A sliding door hangs on rollers and could be lifted off its rail. This stud on the hanger plate prevents it, by catching under a lip of the rail.

Datum: the plate's rear face and the stud's axis. The lip is 5 to 8 mm from the plate, and its lower edge is 7 mm above the axis. In normal running they mustn't touch; a lifted door must be caught within 2 mm. To hang the door, its foot is swung out by 14 degrees, about a point 25.5 mm above the axis and 11.5 mm from the plate. The stud must then pass in front of the lip.

The plate is 5 mm steel with an 8.1 mm hole, countersunk to 12 mm at 90 degrees on the door side, where nothing may protrude. A slam lifts the stud against the lip with up to 1000 N. There are four in a wardrobe, so 80,000 a year.

Two demands set the size. A diameter of 11 mm puts the stud's top 5.5 mm above its axis, 1.5 mm under the lip: free when running, caught within 2 mm.

The length is a compromise. It must cover the lip, which ends 8 mm from the plate, yet swing out in front of it at 14 degrees. At 9 mm, with a 0.5 mm chamfer, the stud covers the whole lip, and its upper corner clears the lip's front by about 0.9 mm when swung. A stud 1 mm longer would catch.

It is cold headed from soft C10C steel, zinc plated, and riveted through the plate until it fills the countersink flush. The thick part seats on the plate as a shoulder.

With the force at the lip's far edge, 1000 N × 8 mm, the 7.95 mm shank would see 162 MPa even if it took all the bending without help from the shoulder.

The part in FreeCAD (millimetres):

```python
"""Guard."""

import FreeCAD as App
import Part
from FreeCAD import Vector

EDGE_R = 0.5
HANGER_T = 5
AXLE_D = 7.95
COLLAR_D = 11
RIVET_D = 12
GUARD_L = 9


def make_turned(*outline):
    """A piece of revolution from (radius, z) points."""
    points = [(0, outline[0][1]), *outline, (0, outline[-1][1]), (0, outline[0][1])]
    profile = Part.Face(Part.makePolygon([Vector(r, 0, z) for r, z in points]))
    return profile.revolve(Vector(0, 0, 0), Vector(0, 0, 1), 360)


def make_stud(*outline):
    """As riveted into a hanger, whose face is z = 0; the outline goes on from the collar's edge."""
    return make_turned(
        (RIVET_D / 2, -HANGER_T),
        (AXLE_D / 2, (RIVET_D - AXLE_D) / 2 - HANGER_T),
        (AXLE_D / 2, 0),
        (COLLAR_D / 2, 0),
        *outline,
    )


def guard_outline():
    return [(COLLAR_D / 2, GUARD_L - EDGE_R), (COLLAR_D / 2 - EDGE_R, GUARD_L)]


result = make_stud(*guard_outline())
Part.show(result)
```
